Background: a hydraulic ram swings the changeover valve of a slurry pump, about 23 times a minute. This part anchors the ram's fixed end on the machine's deck.

Requirements, measured from the ram's pin:
- The pin is 30 mm in diameter, lies level and along the machine, 220 mm above a 20 mm steel deck.
- The ram ends in a clevis with a 26 mm slot, open 70 mm deep behind the pin. The pin turns a little at each stroke, without greasing.
- The ram pushes and pulls almost level, across the machine, with up to 35 kN.
- The deck reaches 155 mm inboard and 180 mm outboard of the pin. Under it, centred below the clevis slot, an upright 20 mm gusset carries the load to the frame's rail; it runs from the rail's side, 95 mm inboard of the pin, to 150 mm outboard.
- A 32 mm supply cable crosses the part's plane 65 mm outboard of the pin and 75 mm above the deck, and must be protected from chafing.
- 30 a year.

The force lies in one plane, so a single upright plate on edge takes it well. I cut it from 25 mm S355, which fills the 26 mm clevis slot with 1 mm of play, and weld it to the deck with full penetration, right above the gusset that takes the load on to the rail.

The foot is 260 mm wide: 35 kN at 220 mm height gives 27 MPa at the weld, low enough for a load that reverses at every stroke. From there the sides run straight to a 36 mm radius round the pin. The eye is bored 36 mm for a pressed-in self-lubricating bush, which leaves 18 mm of steel round it and 39 MPa across the eye.

The cable goes through a 44 mm hole with room for a rubber grommet. The section there still has 154 mm of width, and bends at about 47 MPa.

The model, in FreeCAD:

```python
"""Valve ram stand, drawn lying flat: the origin is on the pin's axis, X points outboard, Y up and Z along the pin.

deck_z, valve_base and coupler_at are places on the whole machine.
"""

import math
import FreeCAD as App
import Part
from FreeCAD import Vector

deck_z = 500
clevis_lug_t = 25
lug_bore = 36
valve_base = (450, 720)
coupler_at = (1520, 515)


def polar(r, angle):
    return Vector(r * math.cos(angle), r * math.sin(angle), 0)


def make_valve_ram_stand():
    foot = deck_z - valve_base[1]
    left = Vector(-110, foot, 0)
    right = Vector(150, foot, 0)
    r = 36

    # The sides run from the foot's corners tangent to the round top
    right_tangent = polar(r, math.atan2(right.y, right.x) + math.acos(r / right.Length))
    left_tangent = polar(r, math.atan2(left.y, left.x) - math.acos(r / left.Length))

    outline = Part.Wire([
        Part.LineSegment(left, right).toShape(),
        Part.LineSegment(right, right_tangent).toShape(),
        Part.Arc(right_tangent, Vector(0, r, 0), left_tangent).toShape(),
        Part.LineSegment(left_tangent, left).toShape(),
    ])
    stand = Part.Face(outline).extrude(Vector(0, 0, clevis_lug_t))

    pin_hole = Part.makeCylinder(lug_bore / 2, clevis_lug_t + 2, Vector(0, 0, -1))
    coupler_hole = Part.makeCylinder(
        44 / 2,
        clevis_lug_t + 2,
        Vector(coupler_at[1] - valve_base[0], deck_z + 75 - valve_base[1], -1),
    )
    return stand.cut(pin_hole).cut(coupler_hole)


result = make_valve_ram_stand()
Part.show(result)
```
